Finger and thumb turn this screw to set the opening of a locking clamp. It runs in a fixed M6 x 1 thread 10 mm long. Measured from the front of that thread, its tip must push a sliding steel head along the axis, from 1.3 mm inside the thread to 16 mm ahead of it, and up to 1 mm further to grip the thinnest work. The head bears at the middle of the tip, on a line 2.5 mm wide, with 2,670 N. The clamp is at most 20 mm thick, and the part that the fingers hold must stay within that. Hands may be gloved or oily. The thread is plated, and the clamp is used in damp and weld spatter. Yearly need: 100,000.

Counting from the tip, the shank needs 16 mm of reach and 10 mm in the thread. At 29.5 mm long it leaves 3.5 mm under the knob, enough for the extra turn. The load gives 2,670 / 20.1 = 133 MPa in an M6 thread.

The tip is flat, 4.6 mm across inside a 0.7 mm chamfer. The line contact is severe, so the screw is hardened, and some bedding in is accepted.

It is headed from 23MnB4 wire: the shank is extruded, the knob upset, and thread and knurl rolled. The thread stops 1 mm short of the knob, at a neck of 5.27 mm, which is the rolling diameter with room for the nickel.

The knob is 12 mm across and 5.5 mm long, about twice the shank, which one heading can gather and which stays inside the clamp's thickness. Five staggered rows of raised diamonds, 0.35 mm high, give grip to oily fingers.

The model, in CadQuery:

```python
"""Screw. Along z from its tip."""

import cadquery as cq

THREAD_D, PITCH = 6, 1
ROLL_D = THREAD_D - 0.65 * PITCH - 0.08  # with room for the plating
SCREW_L = 29.5
NECK_L = 1
POINT = 0.7
KNOB_D, KNOB_L, KNOB_R = 12, 5.5, 0.5
KNURLS, KNURL_ROWS, KNURL_STEP, KNURL_W, KNURL_H = 20, range(-2, 3), 0.8, 1.15, 0.35  # diamonds, in staggered rows

neck, top, root = SCREW_L - NECK_L, SCREW_L + KNOB_L, KNOB_D / 2 - KNURL_H
diamond = (
    cq.Workplane("YZ")
    .workplane(offset=root - 0.1)
    .transformed(rotate=(0, 0, 45))
    .rect(KNURL_W, KNURL_W)
    .extrude(KNURL_H + 0.1, taper=45)
)
screw = (
    cq.Workplane("XZ")
    .polyline([(0, 0), (THREAD_D / 2 - POINT, 0), (THREAD_D / 2, POINT), (THREAD_D / 2, neck), (ROLL_D / 2, neck), (ROLL_D / 2, SCREW_L),
               (root, SCREW_L), (root, top), (0, top)])
    .close()
    .revolve(360, (0, 0, 0), (0, 1, 0))
    .edges(cq.selectors.RadiusNthSelector(-1))
    .fillet(KNOB_R)
)
for row in KNURL_ROWS:
    knurls = (
        cq.Workplane("XY", origin=(0, 0, top - KNOB_L / 2 + row * KNURL_STEP))
        .polarArray(0, row * 180 / KNURLS, 360, KNURLS)
        .eachpoint(lambda loc: diamond.val().moved(loc))
    )
    screw = screw.union(knurls)

result = screw
```
